The flight controller of a six-rotor drone must be shielded from rotor vibration, which starts at 44 Hz. It rides on a tray on four rubber balls; design the tray.

From the centre of the ball pattern, the balls stand at x ±42, y ±24. Their necks snap into 7 mm holes in sheet 1.5 mm thick, and each ball has a stiffness of 0.3 N/mm. The controller is 70 x 44 x 16 mm, weighs 60 g and is taped down in the middle, its long side along x.

Under the tray are four power terminals, at x ±42 and ±58, y +4. An 8 mm driver must reach them from above with the tray in place. It sits under a canopy, out of the rain. 50 a year.

The balls ask for 1.5 mm sheet, so this is one laser-cut piece of 6061, tumbled and painted, with no bends.

The controller needs a 72 x 44 mm rectangle. A full plate out to the balls would cover the two inner terminals, so only four ears reach out, 13 mm wide, along the diagonals. They leave 3 mm of metal round each 7 mm hole. Between the ears the tray ends at x ±36, which is 6 mm from the nearest terminal's centre, and an 8 mm driver passes.

The tray weighs about 15 g. With the controller that makes 75 g on 4 x 0.3 = 1.2 N/mm, which swings at about 20 Hz. At 44 Hz roughly a quarter of the vibration gets through. A heavier tray would isolate a little better, but the aircraft has no mass to spare.

The model, in build123d:

```python
"""Controller tray. Its waist leaves the way to the main terminals open."""

import math
from build123d import *

PLATE_T = 1.5
PILOT_TRAY = (72, 44)
PILOT_BALLS = (84, 48)
PILOT_EAR = 13
BALL_NECK = 7


def grid(w, h, x=0, y=0):
    """The four corners of a hole pattern."""
    return [(x + sx * w / 2, y + sy * h / 2) for sx, sy in ((1, 1), (-1, 1), (-1, -1), (1, -1))]


with BuildPart() as tray:
    with BuildSketch():
        Rectangle(*PILOT_TRAY)
        for side in (1, -1):
            SlotCenterToCenter(math.hypot(*PILOT_BALLS), PILOT_EAR, rotation=side * math.degrees(math.atan2(*PILOT_BALLS[::-1])))
        with Locations(grid(*PILOT_BALLS)):
            Circle(BALL_NECK / 2, mode=Mode.SUBTRACT)
    extrude(amount=PLATE_T)

result = tray.part
```
